- Floor of an indoor delivery robot's chassis, 106 kg loaded. 1,500 a year. Wet-mopped floors below.
- Datum: midpoint of the drive axle, x left, y rear, mm. Underside 98 above the floor, inside a 486 x 536 skirt.
- Ten pillars above, M6: (±178, −104), (±92, −195), (±117, 71), (±174, 90), (±198, 130).
- Front casters, M6, 46 square at (±151, −181).
- Fixed rollers, M5: 46 x 26 at (0, −224), 42 x 26 at (±66, 224).
- Rocker clevises below, M5, 18 x 20 at (±117, 100), with 5 mm dowels at y 90 and 110. At a 20 mm sill one cheek may press 2,300 N up at y 116 (estimate).
- Moving through its level: tyres, x 160 to 202, y ±70; arms, brakes and dampers, x 99 to 160, y ±51; caster brackets, x 99 to 183, y 121 to 213.
- Battery, boards, fan and covers fasten with M3 and M4. At (±217, −14) and (±217, −28), M4 screws with lock nuts clamp one cover stay above and one below.
- Passing through: motor leads, in grommets for 22 mm holes at (±46, −78); the fan's air, 44 across at (0, −36). The charging block's 8 mm screw heads sit in the plate at (±36, 243.4).

The clevis load decides this plate, because it acts right at the edge of the caster bracket's opening. I estimate up to 340 MPa there in 5 mm sheet, to be tested. S235 would yield, and 4 mm would see 340 x 25 / 16 = 531 MPa, so it is 5 mm S355.

One flat laser-cut blank, 462 x 512 mm, takes every fixing. Each side has two openings with rounded corners, one for wheel and arm, one for the caster bracket. Between them a strip 62 mm wide remains above the clevis, and a rail at least 22 mm wide runs outside the tyre.

Rollers, covers and units screw into threads tapped in the plate, which saves nuts that nobody could reach later. Pillars, casters and clevises get clearance holes, since their threads are in the other piece. So do the four side-stay screws, because each clamps a stay above and one below with a lock nut. The dowel holes are reamed to 5.1 mm, so a 5 mm dowel locates the clevis and still goes in by hand. Powder coat protects the plate, with the threads and the dowel holes masked: 0.06 mm of coat on the wall would close a 5.1 mm hole to 4.98 mm, too tight for the dowel.

CAD program (FreeCAD, mm):

```python
"""Bottom plate. Carries each rocker's clevis at the edge of a caster bay. z = 0 is its underside, 28 above the axle."""

from math import asin, cos, degrees, radians, sin, sqrt, tan
import FreeCAD as App
import Part
from FreeCAD import Vector

FRONT, REAR, LEFT, RIGHT = -1, 1, 1, -1
ENDS, SIDES = (FRONT, REAR), (LEFT, RIGHT)
WALL = 3
DOWEL_SLIP = 5.1
HALF_W, HALF_L, CROWN_R, CORNER_R, SIDE_TAPER = 243, 268, 1300, 104, 2
BAND_DRAFT = 0.8
TOP_IN = 8
COVER_STAY_X = 72
COVER_STAY_Z = 127
NOSE_STAY_Y = -108
STAY_Y = -22
STAY_HIGH = 170
CASTER_X = 151
CASTER_Y = 181
CASTER_HOLES = 46
ROLLER_Y = -224
TIP_X = 66
TIP_HOLES = (42, 26)
ARM_X = 117
ARM_L = 115
CLEVIS_REACH = 15
HOUSING_EAR = (199, 85)
BOTTOM_T = 5
BOTTOM_Z = 98
FLOOR_Z = BOTTOM_Z + BOTTOM_T
DUCT_X = 174
DUCT_Y = 116
DUCT_HOLES = 52
BATTERY = (150, 180, 80)
BATTERY_Y = 128
STRAP_Y = 151
BUFFER = (16, 20)
DRIVER_Y = -152
GROMMET_AT = (46, -78)
FAN_AT = (0, -36)
FAN_D = 44
BLOCK_Y = 232.4
BLOCK = (100, 22, 46)
BOARDS = {"power": ((80, 150), (-122, 157)), "control": ((80, 150), (122, 157))}
CROWN_END = degrees(asin((HALF_W * cos(radians(SIDE_TAPER)) - CORNER_R + (CROWN_R - HALF_L) * sin(radians(SIDE_TAPER))) / (CROWN_R - CORNER_R))) - SIDE_TAPER
CORNER_END = 90 - SIDE_TAPER
CORNER_X, CORNER_Y = (CROWN_R - CORNER_R) * sin(radians(CROWN_END)), HALF_L - CROWN_R + (CROWN_R - CORNER_R) * cos(radians(CROWN_END))


def slope(angle):
    return tan(radians(angle))


def corner(angle, inset):
    """The point of the plan's corner whose normal stands at that angle from the y axis."""
    return CORNER_X + (CORNER_R - inset) * sin(radians(angle)), CORNER_Y + (CORNER_R - inset) * cos(radians(angle))


def end_y(x, inset):
    if abs(x) <= corner(CROWN_END, inset)[0]:
        return HALF_L - CROWN_R + sqrt((CROWN_R - inset) ** 2 - x ** 2)
    return CORNER_Y + sqrt((CORNER_R - inset) ** 2 - (abs(x) - CORNER_X) ** 2)


def side_x(y, inset):
    return HALF_W - inset / cos(radians(SIDE_TAPER)) - abs(y) * slope(SIDE_TAPER)


def grid(dx, dy, x=0, y=0):
    return [(x + i * dx / 2, y + j * dy / 2) for j in (-1, 1) for i in (1, -1)]


def pairs(*points):
    return [(s * x, *rest) for x, *rest in points for s in SIDES]


def frame(x, y, z, angle=0):
    """A frame at that point, turned about the z axis."""
    return App.Placement(Vector(x, y, z), App.Rotation(Vector(0, 0, 1), angle))


def facing(end, y, z):
    """The frame of a piece at one end, with its y axis toward the robot's middle."""
    return frame(0, y, z, 90 + 90 * end)


def side_frame(side, inset, z, y=STAY_Y):
    """A frame on the side wall at the stays, with its y axis pointing inward."""
    return frame(side * side_x(y, 0), y, z, side * CORNER_END) * frame(0, inset, 0)


def end_frame(end, x):
    """A frame on the floor under the crown of one end, with its y axis pointing inward."""
    return facing(end, 0, 0) * frame(x, -end_y(x, 0), 0, degrees(asin(x / CROWN_R)))


def stay_lean(z):
    return (z - FLOOR_Z - STAY_T / 2) * slope(BAND_DRAFT)


def stayed(wall, z, face):
    """The place of a stay on the bottom plate, where the stay's face has that inset at that height."""
    return wall * frame(0, face + stay_lean(z), FLOOR_Z)


def placed(place, points):
    """The plan positions of a frame's points."""
    return [tuple(place.multVec(Vector(x, y, 0)))[:2] for x, y in points]


SKIRT_SCREWS = {end: pairs((100, end * end_y(100, 21)), (side_x(128, 21), end * 128), (side_x(62, 21), end * 62)) for end in ENDS}
BAND_SCREWS = pairs((50, -end_y(50, 21)))
CASTER_SCREWS = {end: [p for side in SIDES for p in grid(CASTER_HOLES, CASTER_HOLES, side * CASTER_X, end * CASTER_Y)] for end in ENDS}
ROLLER_HOLES, HOUSING_HOLES = grid(CASTER_HOLES, 26), grid(2 * HOUSING_EAR[0], 2 * HOUSING_EAR[1])
TIPS = pairs((TIP_X, -ROLLER_Y))
ROLLER_SCREWS = [(x, ROLLER_Y + y) for x, y in ROLLER_HOLES] + [p for at in TIPS for p in grid(*TIP_HOLES, *at)]
DUCT_SCREWS = {end: pairs((DUCT_X, DUCT_Y + end * DUCT_HOLES / 2)) for end in ENDS}
PILLARS = pairs((178, -104), (92, -195), (ARM_X, 71), (198, 130))
ALL_PILLARS = PILLARS + DUCT_SCREWS[FRONT]
CLEVIS_HOLES = grid(18, 20)
CLEVIS_DOWELS = ((0, -10), (0, 10))
PIVOTS = pairs((ARM_X, ARM_L))
PIVOT_FEET = [(x, y - CLEVIS_REACH) for x, y in PIVOTS]
PIVOT_SCREWS = [(x + u, y + v) for x, y in PIVOT_FEET for u, v in CLEVIS_HOLES]
PIVOT_DOWELS = [(x + u, y - v) for x, y in PIVOT_FEET for u, v in CLEVIS_DOWELS]
STAY_IN = 8.2
STAY_SCREW_IN = 25
STAY_T = 3
STAY_HOLES = pairs((7, STAY_SCREW_IN - STAY_IN))
STAY_SCREWS = [p for side in SIDES for p in placed(side_frame(side, STAY_IN, 0), STAY_HOLES)]
NOSE_IN = TOP_IN + WALL + 0.2
FRONT_STAYS = [stayed(end_frame(FRONT, side * COVER_STAY_X), COVER_STAY_Z, NOSE_IN) for side in SIDES]
SIDE_STAYS = [stayed(side_frame(side, 0, 0, NOSE_STAY_Y), STAY_HIGH, NOSE_IN) for side in SIDES]
STAY_FEET = [p for stay in FRONT_STAYS + SIDE_STAYS for p in placed(stay, STAY_HOLES)]
STRAP_HOLES, HATCH_HOLES, DRIVER_HOLES, FAN_HOLES = grid(BATTERY[0] + 27, 80), pairs((68, 247)), grid(140, 70), grid(40, 40)
BUFFERS = pairs((50, BATTERY_Y - BATTERY[1] / 2 - BUFFER[0] / 2 + 0.5))
BLOCK_HOLES = pairs((36, BLOCK_Y + BLOCK[1] / 2))


def board_holes(name):
    (w, l), _ = BOARDS[name]
    return grid(w - 10, l - 10)


def board_feet(name):
    return [(BOARDS[name][1][0] + x, BOARDS[name][1][1] + y) for x, y in board_holes(name)]


def outline(corners):
    """A face through corners (x, y, radius)."""
    points = [Vector(x, y, 0) for x, y, r in corners]
    arcs = []
    for i, (x, y, r) in enumerate(corners):
        p = points[i]
        u = (points[i - 1] - p).normalize()
        v = (points[(i + 1) % len(points)] - p).normalize()
        half = u.getAngle(v) / 2
        reach = r / tan(half)
        middle = p + (u + v).normalize() * (r / sin(half) - r)
        arcs.append((p + u * reach, middle, p + v * reach))
    edges = []
    for i, (start, middle, end) in enumerate(arcs):
        edges.append(Part.LineSegment(arcs[i - 1][2], start).toShape())
        edges.append(Part.Arc(start, middle, end).toShape())
    return Part.Face(Part.Wire(edges))


def plan(inset):
    (ax, ay), (mx, my), (bx, by) = (corner(a, inset) for a in (CROWN_END, 45, CORNER_END))
    edges = []
    for s in SIDES:
        side = Vector(s * side_x(0, inset), 0, 0)
        edges += [
            Part.LineSegment(Vector(s * bx, -s * by, 0), side).toShape(),
            Part.LineSegment(side, Vector(s * bx, s * by, 0)).toShape(),
            Part.Arc(Vector(s * bx, s * by, 0), Vector(s * mx, s * my, 0), Vector(s * ax, s * ay, 0)).toShape(),
            Part.Arc(Vector(s * ax, s * ay, 0), Vector(0, s * (HALF_L - inset), 0), Vector(-s * ax, s * ay, 0)).toShape(),
            Part.Arc(Vector(-s * ax, s * ay, 0), Vector(-s * mx, s * my, 0), Vector(-s * bx, s * by, 0)).toShape(),
        ]
    return Part.Face(Part.Wire(edges))


WHEEL_BAY = ((94, -54, 6), (154, -54, 6), (154, -74.5, 6), (206, -74.5, 3), (206, 74.5, 3), (154, 74.5, 6), (154, 54, 6), (94, 54, 6))
CASTER_BAY = ((96, 116.5, 3), (96, 152, 6), (115, 171, 6), (115, 218, 8), (188, 218, 8), (188, 145, 10), (140, 116.5, 6))
GROMMET_D = 22


def shifted(points, x, y):
    return [(u + x, v + y) for u, v in points]


covers = [*SKIRT_SCREWS[FRONT], *SKIRT_SCREWS[REAR], *BAND_SCREWS, *STAY_FEET, *HATCH_HOLES]
tapped = {3: [*board_feet("power"), *board_feet("control")], 4: [*covers, *shifted(STRAP_HOLES, 0, STRAP_Y), *shifted(DRIVER_HOLES, 0, DRIVER_Y), *shifted(FAN_HOLES, *FAN_AT), *HOUSING_HOLES, *BUFFERS], 5: ROLLER_SCREWS}
clear = {4.5: STAY_SCREWS, DOWEL_SLIP: PIVOT_DOWELS, 5.5: PIVOT_SCREWS, 6.6: [*ALL_PILLARS, *CASTER_SCREWS[FRONT]], 8.5: BLOCK_HOLES, GROMMET_D: pairs(GROMMET_AT), FAN_D: [FAN_AT]}

plate = plan(12).extrude(Vector(0, 0, BOTTOM_T))
bays = [outline([(side * x, y, r) for x, y, r in bay]).extrude(Vector(0, 0, BOTTOM_T)) for bay in (WHEEL_BAY, CASTER_BAY) for side in SIDES]
holes = [Part.makeCylinder(d / 2, BOTTOM_T + 2, Vector(x, y, -1)) for d, points in (*tapped.items(), *clear.items()) for x, y in points]

result = plate.cut(bays).cut(holes)
Part.show(result)
```
